Behind a desk fan's impeller, this shell lets air in, holds the motor and carries the head on its tilt axis. Sizes in mm from that axis: x right, y up, z forward.

- Front: oval joint at z=9, 180 wide, y=-97.5 to 104, with a rebate 1.7 deep set in 1. Bosses for 2.6 screws at (±52,74) and (±44,-76.5).
- Motor: 36×20, face at z=-24, spigot 12×2, four M3 on a 25 circle. Its 3 mm cable and 9 mm plug leave through the right pivot.
- Motor cover: 64 across, flat on the back at z=-48, with a rim 48 across that reaches in to z=-46. Two 2.6 screws at (0,±28).
- Impeller: radius 74, back to z=-28 toward the blades' tips, but only to z=-18.5 within radius 26.
- Stand: seats of 15.1 at x=±91.3 to ±93.5; room beyond to x=±104.
- Balls of 3 mm at x=±97.5 press rearward with 2.2 N, centres at z=11.
- Stops: 5.6 high about y=0, behind z=-11.2; 200 N each at ±45°.
- Tilt steps of 20° at most.
- Air: 2.7 m³/min; no 12 mm finger may enter.
- 200,000 a year.

Air and fingers decide the back. It has 157 slots in three rings, none wider than 5.5 mm, with about 89 cm² of opening.

The shell is ABS with a 2 mm wall, parted through the tilt axis. Both pivots are moulded on, and two slides core them. The bore of 9.5 mm passes the plug. The journals are 14.8 mm across. At 200 N on a 13 mm lever they see about 5 MPa in torsion.

Beyond each seat a wheel of 10 mm radius keeps the head from moving sideways. Seven notches, 0.7 mm deep and 15° apart, take the ball. Two lugs on each wheel lie flat on the stop, one at each end of the tilt.

The motor sits in a cup open to the rear, against a 2.5 mm plate. Four hooks hold its cable to the floor, clear of the blades. The mould closes through windows under the hooks, so they need no slides.

The part in build123d (millimetres):

```python
"""Rear shell. The intake basket, with the motor's cup and both trunnions."""

from functools import cache
from math import cos, pi, radians, sin, tan
from build123d import *

WALL = 2
RIB = 1.2
DRAFT, SHUT_OFF = 0.6, 4  # degrees on walls, and where the mould's halves close on each other
PLAY = 0.2
PILOT = 2.1
CLEAR = 2.9
BOSS = 5.2
WELL = 5.6
OVAL_A, OVAL_TOP, OVAL_BOTTOM, OVAL_FULLNESS = 90, 104, -97.5, 2.15
OVAL_B, OVAL_RISE = (OVAL_TOP - OVAL_BOTTOM) / 2, (OVAL_TOP + OVAL_BOTTOM) / 2
SEAM = 9
SCOOP_HALF = 34
LIP_H = 1.5
HEAD_SCREWS = [(s * x, y) for s in (1, -1) for x, y in ((52, 74), (44, -76.5))]
SHOULDER_Z, SHOULDER_R, BASKET_R, BASKET_Z, BACK_R, BACK = -11.5, 7, 83, -34, 55.5, -48
INTAKES, INTAKE_BAR = [(37, 54, 42), (57, 68.5, 54), (71, 81, 64)], 2.6  # inner radius, outer radius, slots round; none is over 5.5 wide
CUP_R, MOTOR_Z, PLATE_T, LEAD_SLOT = 24, -24, 2.5, 5  # the slot passes the motor's plug and its cooling air
HOOKS, HOOK_L, HOOK_T = [(36, 1), (48, -1), (60, 1), (72, -1)], 4, 1.5  # radius, and the side of the motor's cable that each stands on
COVER_SCREWS = [(0, 28), (0, -28)]
COLLAR_D, COLLAR_X, JOURNAL_D, BORE_D = 17.5, 91, 15, 9.5  # the bore passes a three-way JST PH plug
WHEEL_R, WHEEL_X0, WHEEL_X1 = 10, 94, 100
TILT, TILT_STEP, NOTCH_DEPTH, NOTCH_FLANK = 45, 15, 0.7, 30
LUG_R = 14.5
LUG_W = 5
LUG_TIP = 4.2
LUG_FILLET = 1.2
STOP_HALF = 2.8
SPIGOT_D = 12
MOTOR_PCD = 25
MOTOR_SCREWS = [(s * MOTOR_PCD / 2 * cos(pi / 4), t * MOTOR_PCD / 2 * sin(pi / 4)) for s in (1, -1) for t in (1, -1)]
CABLE_D = 3
LEAD_GRIP = 0.3
SLOPE, SHUT_SLOPE = tan(radians(DRAFT)), tan(radians(SHUT_OFF))


def peg(at, d, tip, root, slope=SLOPE):
    """A boss or core pin along z: d across at its tip, widening by the draft toward its root."""
    way = 1 if root > tip else -1
    return Solid.make_cone(d / 2, d / 2 + slope * abs(root - tip), abs(root - tip), Plane((*at, tip), z_dir=(0, 0, way)))


def pilot(at, mouth, floor):
    """The drafted hole that a tapping screw cuts its thread in."""
    return peg(at, PILOT + 0.05, mouth, floor, -SLOPE)


def pin(at, d, z0, z1):
    return Solid.make_cylinder(d / 2, z1 - z0, Plane((*at, z0)))


def web(x0, x1, y0, y1, tip, root, slope=SLOPE):
    """A rib along z: the given rectangle at its tip, widening by the draft toward its root."""
    grow = slope * abs(root - tip)
    ends = [[(x0 - g, y0 - g, z), (x1 + g, y0 - g, z), (x1 + g, y1 + g, z), (x0 - g, y1 + g, z)] for g, z in ((0, tip), (grow, root))]
    return Solid.make_loft([Wire.make_polygon(end) for end in ends], ruled=True)


def turned(*profile, axis=Axis.Z):
    """A solid of revolution from (radius, z) corners, or from (x, radius) corners about the x axis."""
    with BuildPart() as body:
        with BuildSketch(Plane.XZ):
            with BuildLine():
                Polyline(*profile, close=True)
            make_face()
        revolve(axis=axis)
    return body.solid()


def polar(r, angle, z=0):
    return r * cos(radians(angle)), r * sin(radians(angle)), z


def superellipse(a, b, n, angle):
    c, s, _ = polar(1, angle)
    r = (abs(c) ** n + abs(s) ** n) ** (-1 / n)
    return a * r * c, b * r * s


def oval(z, inset, scoop=0, radius=None):
    """The head's outline at z. The scoop lifts its lower edge; with a radius it is the circle that the oval runs into."""
    points = []
    for angle in [k * 7.5 - 90 for k in range(48)]:
        x, y = superellipse(OVAL_A - inset, OVAL_B - inset, OVAL_FULLNESS, angle)
        lift = scoop * cos(pi / 2 * x / SCOOP_HALF) ** 2 if y < 0 and abs(x) < SCOOP_HALF else 0
        points.append(polar(radius, angle, z) if radius else (x, y + OVAL_RISE + lift, z))
    return Wire([Edge.make_spline(points, periodic=True, parameters=list(range(49)))])


def ruled(*outlines):
    return Solid.make_loft(list(outlines), ruled=True)


@cache
def basket(wall):
    """The rear shell's body, or what lies that far inside it."""
    knee, back, radius = BASKET_Z + 0.8 * wall, BACK + wall, BASKET_R - 0.7 * wall
    rim = oval(SEAM + LIP_H + 1, wall) if wall else oval(SEAM, 0.1)
    with BuildPart() as body:
        add(ruled(rim, oval(0, 1.07 * wall), oval(SHOULDER_Z + 0.4 * wall, 0.5 + wall), oval(knee, 0, radius=radius + 0.5)))
        fillet(body.edges().filter_by(Plane.XY).sort_by(Axis.Z)[1], SHOULDER_R - wall)
        add(turned((0, back), (BACK_R - 0.3 * wall, back), (radius, knee), (0, knee)))
    return body.part


def make_trunnion():
    """Collar, journal and notched wheel along +x. At each end of the tilt one of its two lugs lies flat on the cradle's stop."""
    journal = JOURNAL_D / 2 - 0.1
    swung = lambda y, z: tuple(Vector(y, z).rotate(Axis.Z, TILT))[:2]
    lug = [swung(STOP_HALF, 2 - WHEEL_R), swung(STOP_HALF, -LUG_R), swung(STOP_HALF + LUG_TIP, -LUG_R), (LUG_R + 0.8, 0), (WHEEL_R - 1.8, WHEEL_R / 2)]
    with BuildPart() as trunnion:
        add(turned((OVAL_A - 1.5, 0), (OVAL_A - 1.5, COLLAR_D / 2), (COLLAR_X - 0.1, COLLAR_D / 2), (COLLAR_X, journal),
                   (WHEEL_X0, journal), (WHEEL_X0 + 0.2, WHEEL_R), (WHEEL_X1, WHEEL_R), (WHEEL_X1, 0), axis=Axis.X))
        with BuildSketch(Plane.YZ.offset(WHEEL_X1 - LUG_W)) as lugs:
            Circle(WHEEL_R)
            Polygon(*lug, align=None)
            Polygon(*[(-y, z) for y, z in lug[::-1]], align=None)
            fillet(lugs.vertices().sort_by_distance((0, -WHEEL_R))[:2], LUG_FILLET)
        extrude(amount=LUG_W)
        with BuildSketch(Plane.YZ.offset(WHEEL_X0)):
            with PolarLocations(WHEEL_R - NOTCH_DEPTH, 2 * TILT // TILT_STEP + 1, 90 - TILT, 2 * TILT, endpoint=True):
                half = NOTCH_DEPTH / tan(radians(NOTCH_FLANK))
                Polygon((0, 0), (NOTCH_DEPTH, -half), (NOTCH_DEPTH, half), align=None)
        extrude(amount=WHEEL_X1 - WHEEL_X0, mode=Mode.SUBTRACT)
    return trunnion.part


def trunnion_core():
    """The bore for the leads, and the hollow of the wheel."""
    return turned((OVAL_A - 4, 0), (OVAL_A - 4, BORE_D / 2 - 0.15), (WHEEL_X0 + 4.2, BORE_D / 2), (WHEEL_X0 + 4.2, WHEEL_R - 3),
                  (WHEEL_X1, WHEEL_R - 2.9), (WHEEL_X1, 0), axis=Axis.X)


def lead_slot():
    return web(CUP_R - 1, CUP_R + 3, -LEAD_SLOT / 2, LEAD_SLOT / 2, BACK + WALL, MOTOR_Z + PLATE_T + 1)


def basket_floor(r):
    """The height of the basket's inner face at a radius."""
    return BACK + WALL + max(0, r + 0.6 - BACK_R) * (BASKET_Z - BACK) / (BASKET_R - BACK_R)


def hook_block(r, side, reach, lift, grow=0):
    """A block over the cable's way, which reaches that far to one side; its top lies `lift` above the basket's floor."""
    low, high = basket_floor(r) + lift, basket_floor(r + HOOK_L) + lift
    block = web(r - grow, r + HOOK_L + grow, *sorted((-side * (CABLE_D / 2 + grow), side * reach)), basket_floor(r + HOOK_L) + 2 * CABLE_D, BACK - 1, SHUT_SLOPE)
    return block.split(Plane((r, 0, low), z_dir=(low - high, 0, HOOK_L)), Keep.BOTTOM)


def hook_windows():
    """The room under each hook, which is open to the rear."""
    return [hook_block(r, side, CABLE_D / 2, CABLE_D + 0.4, 0.1) for r, side in HOOKS]


trunnion, floor, half = make_trunnion(), SEAM - WALL, (CABLE_D - LEAD_GRIP) / 2
with BuildPart() as wells:  # with the hooks that the motor's cable is woven under, and a grip beyond the blades' tips
    add([peg(at, WELL + 3, SEAM, BACK) for at in HEAD_SCREWS])
    add([hook_block(r, side, CABLE_D / 2 + HOOK_T, CABLE_D + 0.4 + HOOK_T) for r, side in HOOKS])
    add([web(BASKET_R - 2, OVAL_A, *sorted((s * half, s * (half + RIB))), SHOULDER_Z - 2, BASKET_Z) for s in (1, -1)])
    add(basket(1), mode=Mode.INTERSECT)
with BuildPart() as shell:
    add([basket(0), ruled(oval(SEAM, 1.1), oval(SEAM + LIP_H, 1.15)), trunnion, trunnion.mirror(Plane.YZ)])
    add([basket(WALL), trunnion_core(), trunnion_core().mirror(Plane.YZ)], mode=Mode.SUBTRACT)
    # Motor cup, open to the rear
    add([peg((0, 0), 2 * (CUP_R + WALL), MOTOR_Z + PLATE_T, BACK + 1), wells.part])
    add([peg(at, BOSS, BACK + 9, BACK + 1) for at in COVER_SCREWS])
    add([peg((0, 0), 2 * CUP_R, MOTOR_Z, BACK), lead_slot(), *hook_windows(), pin((0, 0), SPIGOT_D + PLAY, MOTOR_Z, 0)], mode=Mode.SUBTRACT)
    add([pin(at, 3.4, MOTOR_Z, 0) for at in MOTOR_SCREWS] + [pilot(at, BACK, BACK + 7.5) for at in COVER_SCREWS], mode=Mode.SUBTRACT)
    add([peg(at, WELL, floor, BACK) for at in HEAD_SCREWS] + [pin(at, CLEAR, floor, SEAM) for at in HEAD_SCREWS], mode=Mode.SUBTRACT)
    for r0, r1, count in INTAKES:
        w0, w1 = (pi * r / count - INTAKE_BAR / 2 for r in (r0, r1))
        with BuildSketch(Plane.XY.offset(BACK)):
            with PolarLocations(0, count - 1, 360 / count, 360 - 360 / count):  # the motor's cable lies where one is left out
                Polygon((r0, -w0), (r1, -w1), (r1, w1), (r0, w0), align=None)
    extrude(amount=BASKET_Z + WALL - BACK, mode=Mode.SUBTRACT)

result = shell.part
```
